In the pod of a small racing aircraft, one part must carry the battery and electronics and locate the upright structure.

Requirements, in mm, with X aft from the nose and Y from the centre plane:
- It lies on a foam floor about 90 wide at X 60 and 16.6 wide from X 200 to 232.
- Battery: 105 × 34, from X 36, on the centre; a 20 wide strap passes under it at X 90.
- Cross wall, 3 thick, centred on X 34.5, with tabs 8 wide at Y ±12.
- Two side frames, 2 thick, at Y ±14.6, with tabs 8 long at X 165 and 182.
- Circuit board on M2 screws at X 40 and 125 (Y 24.5 and 35.5) and X 81 and 96 (Y 30).
- Receiver 32 × 18 and transmitter 26 × 20 on the other side; a controller 25 wide from X 203.
- Loads: battery 44 N down; 50 N up at the board's middle screws.
- 5,000 a year, as light as practical.

Everything here is a position in one plane, so I cut it by laser from 2 mm plywood. That needs no tool, and epoxy holds the tabs well.

The foam floor supports the sheet nearly all over, so 2 mm is enough under the battery's 44 N. The plug's 50 N comes up through two screws, 25 N each, and the glued underside spreads it.

The outline is about 80 mm wide where receiver, battery and board lie side by side, and narrows to 16 mm under the controller. Three windows save weight: two of 26 mm width under the battery, which leave its long edges supported, and one of 16 mm between the frames.

The strap's slots are 22 × 3 mm. Their inner edges stand 34 mm apart, so the strap rises close against the pack. Tab slots have 0.3 mm of play for the glue, and the screw holes are 2.5 mm.

The part in build123d (millimetres):

```python
"""Tray."""

from build123d import *

RIGHT, LEFT = 1, -1
SIDES = (RIGHT, LEFT)
PLY, THICK_PLY, CUT_PLAY = 2, 3, 0.3  # plywood, and the play of its slots
BULKHEAD_X = 33
TRAY = [(29, 35), (37, 40), (129, 39), (150, 27), (190, 18), (200, 8), (232, 8)]  # X, half width
TRAY_WINDOWS = [(59, 0, 32, 26), (123, 0, 36, 26), (170, 0, 40, 16)]  # middle X and Y, length, width
FRAME_Y = 14.6
FRAME_TABS = (165, 182)
TAB_L = 8
BULKHEAD_TAB_Y = 12
BATTERY_W = 34
STRAP_X = 90
STRAP_W = 20
STRAP_SLOT_W = 3
BOARD_X = 82.5
BOARD_Y = 30
BOARD_HOLES = (85, 11)
SOCKET_SCREWS_APART = 15
BOARD_HOLE_D = 2.2
BATTERY_SOCKET_X = 6


def both_sides(points):
    """A closed outline from its right half."""
    return [*((x, -y) for x, y in points), *points[::-1]]


def plan(points, radius, grow=0.0):
    """A rounded outline that is symmetric about the centre plane."""
    with BuildSketch() as outline:
        Polygon(*both_sides(points), align=None)
        fillet(outline.vertices(), radius)
        if grow:
            offset(amount=grow)
    return outline.sketch


def board_holes():
    corners = [(along * BOARD_HOLES[0] / 2, across * BOARD_HOLES[1] / 2) for along in (1, -1) for across in (1, -1)]
    return [*corners, *((BATTERY_SOCKET_X + along * SOCKET_SCREWS_APART / 2, 0) for along in (1, -1))]


def board_screws():
    return [(BOARD_X + x, BOARD_Y + y) for x, y in board_holes()]


def strap_slots():
    return [(STRAP_X, side * (BATTERY_W + STRAP_SLOT_W) / 2) for side in SIDES]


with BuildPart() as tray:
    with BuildSketch():
        add(plan(TRAY, 3))
        for x, y, length, width in TRAY_WINDOWS:
            with Locations((x, y)):
                RectangleRounded(length, width, 4, mode=Mode.SUBTRACT)
        with Locations(strap_slots()):
            RectangleRounded(STRAP_W + 2, STRAP_SLOT_W, 0.8, mode=Mode.SUBTRACT)
        with Locations([(BULKHEAD_X + THICK_PLY / 2, side * BULKHEAD_TAB_Y) for side in SIDES]):
            Rectangle(THICK_PLY + CUT_PLAY, TAB_L + CUT_PLAY, mode=Mode.SUBTRACT)
        with Locations([(x, side * FRAME_Y) for x in FRAME_TABS for side in SIDES]):
            Rectangle(TAB_L + CUT_PLAY, PLY + CUT_PLAY, mode=Mode.SUBTRACT)
        with Locations(board_screws()):
            Circle((BOARD_HOLE_D + CUT_PLAY) / 2, mode=Mode.SUBTRACT)
    extrude(amount=PLY)

result = tray.part
```
